This first gear of a 1:48 drive sits on the shaft of a small brushed motor turning at 10,000 rpm. The 2 mm steel shaft ends 9.5 mm from the motor's front face and is knurled to 2.15 mm across from 5.3 to 8.9 mm. It meshes with a 24-tooth acetal crown gear, module 0.5, at a 3:1 reduction; the crown's teeth lie 7.5 to 8.5 mm from the front face, and their roots 2.8 mm from the shaft's axis. Another gear passes 3.2 mm from the axis on the opposite side, and one more stands 11.5 mm from the front face. Stalled on a full 6 V, the motor gives 5.7 mN m. Bench workers fit 120,000 a year, and each must end at the same depth without a gauge.

At 3:1 against 24 teeth it needs 8. They are shifted outward by half a module against undercut, and their tips are shortened to a radius of 2.6 mm to stay clear of the crown's roots.

The piece is moulded in nylon, which gives way round the knurl's ridges and runs well against acetal. The bore is 1.95 mm, so the ridges bite 0.2 mm on the diameter, and 0.65 mm of wall remains under the tooth roots. At stall a tooth carries 5.7 / 2, about 2.9 N.

The bore is blind and 5.2 mm deep. The worker presses until the shaft's tip meets the end, and that sets the depth: the 6 mm gear then lies from 4.3 to 10.3 mm and covers the crown's teeth with room at both ends. A 0.2 mm chamfer starts the shaft. The gate is in the closed end, where nothing runs.

The part in CadQuery (millimetres):

```python
"""Motor pinion. Its bore is blind: the rotor's tip stops the press.

z = 0 is its open end, 4.3 mm from the motor's front face; z runs away from the motor.
"""

import math
import cadquery as cq

MODULE, PRESSURE_ANGLE, SHIFT, BACKLASH = 0.5, math.radians(20), 0.5, 0.1
MOTOR_TEETH = 8
FIRST_TEETH = 9
IDLER_TEETH = 36
SLEEVE_TEETH, SECOND_TEETH, LAST_TEETH, OUTPUT_TEETH = 18, 27, 12, 32  # other gears of the drive, which share the table below
TOOTH_FORMS = {  # shift, addendum and dedendum in modules; flare of the root in mm
    MOTOR_TEETH: (SHIFT, 0.75, 1.25, 0), FIRST_TEETH: (SHIFT, 0.85, 1.5, 0), IDLER_TEETH: (-SHIFT, 1.2, 1.25, 0.14),
    SLEEVE_TEETH: (SHIFT, 0.85, 1.3, 0.04), SECOND_TEETH: (-SHIFT, 1.05, 1.25, 0.14), LAST_TEETH: (SHIFT, 0.9, 1.35, 0.04), OUTPUT_TEETH: (0, 1.05, 1.25, 0.06)}
MOTOR_PINION_L, MOTOR_PINION_Z, MOTOR_PINION_BORE, PINION_LEAD_IN = 6, 4.3, 1.95, 0.2
MOTOR_SHAFT_Z = (-28, 9.5)


def half_tooth(teeth, shift, radius, thinned):
    """Half the angle that an involute tooth spans at that radius."""
    pitch = MODULE * teeth / 2
    angle = math.acos(min(pitch * math.cos(PRESSURE_ANGLE) / radius, 1))
    thickness = MODULE * (math.pi / 2 + 2 * shift * math.tan(PRESSURE_ANGLE)) - thinned
    return thickness / (2 * pitch) + math.tan(PRESSURE_ANGLE) - PRESSURE_ANGLE - math.tan(angle) + angle


def gear_outline(teeth):
    """A spur gear with a tooth on +x; the pinions are shifted out."""
    (shift, addendum, dedendum, flare), pitch = TOOTH_FORMS[teeth], MODULE * teeth / 2
    root, tip = pitch + MODULE * (shift - dedendum), pitch + MODULE * (shift + addendum)
    foot = max(root, pitch * math.cos(PRESSURE_ANGLE))

    def point(tooth, side, radius):
        angle = 2 * math.pi * tooth / teeth + side * (half_tooth(teeth, shift, radius, BACKLASH / 2) + flare / root * (radius < foot))
        return radius * math.cos(angle), radius * math.sin(angle)

    outline = cq.Workplane("XY").moveTo(*point(0, -1, root))
    for tooth in range(teeth):
        if tooth > 0:
            outline = outline.lineTo(*point(tooth, -1, root))
        if foot > root:
            outline = outline.lineTo(*point(tooth, -1, foot))
        outline = (
            outline
            .threePointArc(point(tooth, -1, (foot + tip) / 2), point(tooth, -1, tip))
            .lineTo(*point(tooth, 1, tip))
            .threePointArc(point(tooth, 1, (foot + tip) / 2), point(tooth, 1, foot))
        )
        if foot > root:
            outline = outline.lineTo(*point(tooth, 1, root))
    return outline.close()


bore = cq.Workplane("XY").circle(MOTOR_PINION_BORE / 2).extrude(MOTOR_SHAFT_Z[1] - MOTOR_PINION_Z)
pinion = (
    gear_outline(MOTOR_TEETH)
    .extrude(MOTOR_PINION_L)
    .cut(bore)
    .faces("<Z")
    .edges(cq.NearestToPointSelector((0, 0, 0)))
    .chamfer(PINION_LEAD_IN)
)

result = pinion
```
